- **Job:** the sliding face of the seal round a vane that swings in an oil chamber, with 21 MPa on one side.
- **Chamber:** radius 36 mm, ends 12 mm either side of the mid-plane, corners sharp.
- **Vane:** 8 mm thick. It clears the chamber by 0.15 mm at the tip and 0.08 mm at each end.
- **Groove:** runs round the vane's three free edges, 3.8 mm wide, its floor 2.8 mm from the chamber's walls.
- **Behind it:** a rubber strip, 2 mm high when free, which needs about a fifth of squeeze.
- **At the hub:** other seals take over at radius 21.8 mm.
- **Second place:** the same piece seals the chamber's fixed wedge, where it faces the 21.8 mm hub and runs out to the 36 mm wall.
- **Number:** 24 a year.

PTFE slides on oiled metal with little friction, which matters when torque is controlled through the chamber pressure. At 24 a year I mill the cap from sheet.

It is a U, 24 mm across and 14.2 mm deep. That is exactly the distance from hub to chamber wall, so the same piece fits the vane and, turned to face the hub, the wedge.

The section is 1.2 mm high. This leaves 1.6 mm of groove for the rubber, which squeezes the 2 mm strip by a fifth. The cap is 3.7 mm wide in the 3.8 mm groove: free to move outward, with little gap for the rubber to enter.

The outer corners are sharp, because the chamber's are; a radius there would leave a leak. The inner corners have 1.65 mm, which a small cutter can mill.

CAD program (CadQuery, mm):

```python
"""Large vane cap."""

import cadquery as cq

CHAMBER = 12
HUB_SEAL_WIDE = 2.3
VANE_GROOVE = (3.8, 2.8)
VANE_CAP = (3.7, 1.2)
FINE_CORNER = 1.65

bore = 36
land = 19.5
hub = land + HUB_SEAL_WIDE                        # flush with the hub seals' rims, on which the vane's and the abutment's seals end

# The U round the vane, between two heights over the floor of its groove
tip, side = VANE_GROOVE[1] - bore, CHAMBER - VANE_GROOVE[1]
low, high = VANE_GROOVE[1] - VANE_CAP[1], VANE_GROOVE[1]

inner = (
    cq.Workplane("XY", origin=(tip - low, 0, 0))
    .box(low - tip, 2 * (side + low), VANE_CAP[0], centered=(False, True, False))
    .edges("|Z and <X")
    .fillet(FINE_CORNER)
)

cap = (
    cq.Workplane("XY", origin=(tip - high, 0, 0))
    .box(high - tip - hub, 2 * (side + high), VANE_CAP[0], centered=(False, True, False))
    .cut(inner)
)

result = cap
```
